Each arm of a toy robot hangs on a hub that turns it, yet lets it slip when a child forces it at about 0.07 N m. Distances are in mm along the shoulder axis from the arm's inner face, outward positive. A steel hexagon shaft, 3 across flats, ends at -10. The gearbox wall, from -16.5 to -15, has a 7.2 hole as bearing. The torso's side, from about -2.8 to -1, has a 16.3 hole, which a slot for the arm's stop widens to 18 radius over the upper 118 degrees. The arm's wall is 1.8 thick with a 6.2 hole. An O-ring, 12 inside with 1.5 cord, goes between hub and arm. A spring, 8.6 outside with 0.8 wire, presses the arm inward with 11 N when 9.2 long; a 9 mm washer and a 2.6 x 8 tapping screw hold its outer end. Two hubs per toy make 120,000 a year.

The slip comes from the O-ring: 11 N at 6.75 mm radius with a friction of 0.8 gives 59 N mm, and the washer's end of the spring adds a little. The spring squeezes the cord to about 1.33 mm between the hub's face and the arm, and a low collar of 12.3 mm keeps the ring centred.

A 6 mm spigot passes through the arm and the spring and ends at 11 mm. The washer seats there, which sets the spring's length without any adjusting. The screw bites in a 1.9 mm pilot in the spigot.

Inward, a 7 mm stem runs in the gearbox wall, and its hexagon socket is 0.08 mm tight on the shaft. A flange of 20 mm lies behind the torso's 16.3 mm hole, whose rim stands over the 242 degrees that the slot leaves, so a pull on the arm cannot draw the hub out.

Acetal runs well in a plastic bearing and holds a tapping screw. It is injection moulded and parted on the flange, and a recess round the stem keeps most walls near 2 mm. The stem's core runs out to 0.5, which leaves 2 mm before the screw's pilot at 2.5. If the core stopped at -2.5, a solid plug 5 mm long would be left between them, and acetal that thick tends to form voids.

The part in FreeCAD (millimetres):

```python
"""Shoulder hub."""

import math
import FreeCAD as App
import Part
from FreeCAD import Vector

DRAFT = 1.0
BORE_DRAFT = 0.56
PILOT_D = 2.0
ARM_RING_D = 12
ARM_RING_GAP = 1.33
HEX_AF = 3
HEX_GRIP = 0.08
HUB_X, HUB_D, HUB_STEM_D, HUB_SPIGOT_D, HUB_SPIGOT_L = 57, 16, 7, 6, 11
SHOULDER_SHAFT_L = 2 * (HUB_X - 10)


def tan(angle):
    return math.tan(math.radians(angle))


def polar(radius, angle):
    return radius * math.cos(math.radians(angle)), radius * math.sin(math.radians(angle))


def pad(points, h0, h1):
    """An outline extruded from h0 to h1."""
    ring = [Vector(x, y, h0) for x, y in points]
    return Part.Face(Part.makePolygon(ring + ring[:1])).extrude(Vector(0, 0, h1 - h0))


def turned(profile):
    """A profile (radius, height) revolved about the Z axis."""
    points = [Vector(r, 0, h) for r, h in profile]
    face = Part.Face(Part.makePolygon(points + points[:1]))
    return face.revolve(Vector(0, 0, 0), Vector(0, 0, 1), 360)


def peg(d, h0, h1, draft=DRAFT):
    """A round peg, d across at h0, drafted toward h1."""
    return Part.makeCone(d / 2, d / 2 - (h1 - h0) * tan(draft), h1 - h0, Vector(0, 0, h0))


def bore(d, h0, h1):
    """A cored hole, d across at h0, that opens toward h1, where its pin is drawn."""
    return peg(d, h0, h1, -BORE_DRAFT)


def hexagon(across_flats):
    return [polar(across_flats / math.sqrt(3), a) for a in range(0, 360, 60)]


stem, spigot, face, seat_r = HUB_STEM_D / 2, HUB_SPIGOT_D / 2, -ARM_RING_GAP, ARM_RING_D / 2 + 0.15
part = turned([(0, -17.5), (stem - 0.4, -17.5), (stem - 0.03, -17.1), (stem + 0.12, -2.2), (5, -2.2), (6.1, -3.1), (6.2, -5.6), (10, -5.6), (10, -4), (HUB_D / 2, -4),
               (HUB_D / 2 - 0.05, face), (seat_r, face), (seat_r - 0.05, -0.4), (spigot, -0.4), (spigot - 0.12, HUB_SPIGOT_L), (0, HUB_SPIGOT_L)])
part = part.cut(pad(hexagon(HEX_AF - HEX_GRIP), -18, SHOULDER_SHAFT_L / 2 - HUB_X))
part = part.cut(peg(2.6, -11, 0.5))  # the stem's core ends 2 mm short of the screw's pilot
part = part.cut(bore(PILOT_D - 0.1, 2.5, 12))

result = part
Part.show(result)
```
